This upright plate carries one end of the hinge pin of a sprung flap, behind a lifting toe. Positions are from the pin's axis, ahead and below.

- Pin: 20 mm.
- Toe's cross wall: its rear face is 116 mm ahead.
- Cover plate above: 6 mm thick and 361 mm wide between two such carriers. It begins 44 mm ahead and falls 13 degrees forward; at the wall its underside is 22 mm below the pin.
- Sole: begins 79 mm ahead; its top is 50 mm below there and 54 mm below at the wall.
- Stop bar: 10 wide, 15 high, centred 25 mm behind and 35 mm below.
- Spring: a 4 mm wire hooks in 44 mm ahead, 18 mm below.
- Load: half of a tyre's 5.4 kN, 140 mm behind the pin.
- 80 a year, outdoors.

The plate hangs back from the toe's wall like a bracket, and at the wall only 31 mm of height is free between cover and sole. The moment there is 2.7 kN x 256 mm = 691 N m. An 8 mm plate alone would see about 530 MPa, far over its yield point of 355 MPa.

So its upper edge follows the cover's 13 degree slope and is welded to it. With half the cover's width as a flange, the stress falls to about 225 MPa, a factor of 1.6 to yield.

Round the pin the plate ends in an eye of 20 mm radius with a 20.3 mm hole. A nose below it reaches back behind the stop bar, which is welded against its face. A 4.2 mm hole takes the spring's hook.

All of this lies in one flat outline, so the part is laser-cut from S355 and painted with the toe.

The part in build123d (millimetres):

```python
"""Toe ear.

x points ahead and z up; the pin's axis lies at x = 1756, z = 136.
The flap is called arm here, and the cover above wing or blade.
"""

from math import cos, radians, tan
from build123d import *

TOE_TIP = (2105, 66)
TOE_SLOPE = 13
BLADE_T = 6
TOE_WALL_X = 1872
SOLE_TIP, SOLE_T, SOLE_STEP = (2103.5, 54), 6, 1835
SOLE_RISE = 5.5  # degrees, toward the rear
TOE_RIB_T = 8
TOE_WING_X = 1800
ARM_PIVOT = (1756, 136)
ARM_PIN = 20
ARM_EAR = 20
ARM_SPRING_R = 18
ARM_WIRE = 4
ARM_SPRING_HOOK = 1800


def side(y=0):
    """The plane at y with x across and z up; it extrudes toward -y."""
    return Plane.XZ.offset(-y)


def under_blade(x):
    return x, TOE_TIP[1] + (TOE_TIP[0] - x) * tan(radians(TOE_SLOPE)) - BLADE_T / cos(radians(TOE_SLOPE))


def over_sole(x, above=SOLE_T):
    """A point at x, so far above the toe's underside."""
    return x, SOLE_TIP[1] + (SOLE_TIP[0] - x) * tan(radians(SOLE_RISE)) + above / cos(radians(SOLE_RISE))


def outline(points, mode=Mode.ADD):
    """A polygon; a corner's third number is its radius."""
    face = Face(Wire.make_polygon([p[:2] for p in points]))
    for p in points:
        if len(p) > 2:
            face = face.fillet_2d(p[2], [face.vertices().sort_by_distance((*p[:2], 0))[0]])
    add(face if face.normal_at().Z > 0 else -face, mode=mode)


def discs(d, *points, mode=Mode.ADD):
    with Locations(*points):
        Circle(d / 2, mode=mode)


def holes(d, *points):
    discs(d, *points, mode=Mode.SUBTRACT)


ARM_STOP = (ARM_PIVOT[0] - ARM_EAR - 5, 101)


def toe_ear(end):
    """The outline of a plate under the toe's wing that carries the arm's pin and its stop bar."""
    x, z = ARM_PIVOT
    outline([over_sole(end), under_blade(end), under_blade(TOE_WING_X - 5), (x, z), (x - ARM_EAR, z), (ARM_STOP[0] - 7, 112), (ARM_STOP[0] - 7, 92), over_sole(SOLE_STEP)])
    discs(2 * ARM_EAR, ARM_PIVOT)
    holes(ARM_PIN + 0.3, ARM_PIVOT)


with BuildPart() as ear:
    with BuildSketch(side()):
        toe_ear(TOE_WALL_X)
        holes(ARM_WIRE + 0.2, (ARM_SPRING_HOOK, ARM_PIVOT[1] - ARM_SPRING_R))
    extrude(amount=TOE_RIB_T / 2, both=True)

result = ear.part
```
